Please draw the housing that keeps a stack of ring magnets together around a tube 16.6 mm across.

From one end, the contents are: a plastic ring 8.5 mm long, 24 mm of magnets and steel discs, a second 8.5 mm ring, and a steel washer 1 mm thick. All are 24.9 to 25 mm in diameter. Their total length may vary by 0.5 mm either way. While being loaded the magnets push each other apart, and the housing must hold them in for good. Each plastic ring carries a rubber scraper in its outer face; the first scraper's rim, 20.3 to 22.3 mm across, needs covering by the housing, but its lip must be free up to 18.5 mm.

The housing floats in a 33 mm bore between stops 47.4 mm apart, with 0.25 mm of room all round and about half a millimetre of end play. It passes on 124 N along its axis and must not short-circuit the field. 5,000 a year.

A steel housing would carry the field round the outside of the magnets, so this one is 6061-T6 aluminium.

The outside is 32.5 mm and the length 46.8 mm, which gives 0.25 mm a side and 0.6 mm of end play. The bore is 25.1 mm, a sliding fit for the 25 mm magnets.

One end has a fixed shoulder 1.5 mm thick with a 20 mm hole. It covers the scraper's rim and clears its lip. At 124 N the shoulder's root sees 124 / (π × 25.1 × 1.5) = 1 MPa in shear. The other end has a groove 25.8 mm across and 1.3 mm wide for a snap ring, which goes in while a ram holds the stack down.

The contents are 42 mm long, and 42.6 mm is free between shoulder and ring. The 0.6 mm takes up their scatter. Outside, bore, shoulder and groove are turned from drawn tube in one chucking, so they run true.

The model, in CadQuery:

```python
"""Magnet sleeve. z = 0 is the end with the shoulder, where the first plastic ring lies."""

import cadquery as cq

EDGE = 0.3
SLEEVE_D, SLEEVE_BORE, SLEEVE_L = 32.5, 25.1, 46.8  # floats 0.25 a side, with 0.6 of end play between its stops and 0.6 over its stack
SHOULDER_T = 1.5  # the stack, which pushes itself apart, is shut in between this shoulder and a snap ring
SNAP_GROOVE_D, SNAP_GROOVE_W, SNAP_INSET = 25.8, 1.3, 1.5  # snap ring SB 25
INNER_SPACER_BORE = 20

snap_groove = (
    cq.Workplane("XY")
    .workplane(offset=SLEEVE_L - SNAP_INSET)
    .circle(SNAP_GROOVE_D / 2)
    .extrude(-SNAP_GROOVE_W)
)

sleeve = (
    cq.Workplane("XY")
    .circle(SLEEVE_D / 2)
    .circle(INNER_SPACER_BORE / 2)
    .extrude(SLEEVE_L)
    .faces(">Z")
    .workplane()
    .hole(SLEEVE_BORE, SLEEVE_L - SHOULDER_T)
    .faces("<Z or >Z")
    .edges()
    .chamfer(EDGE)
    .cut(snap_groove)
)

result = sleeve
```
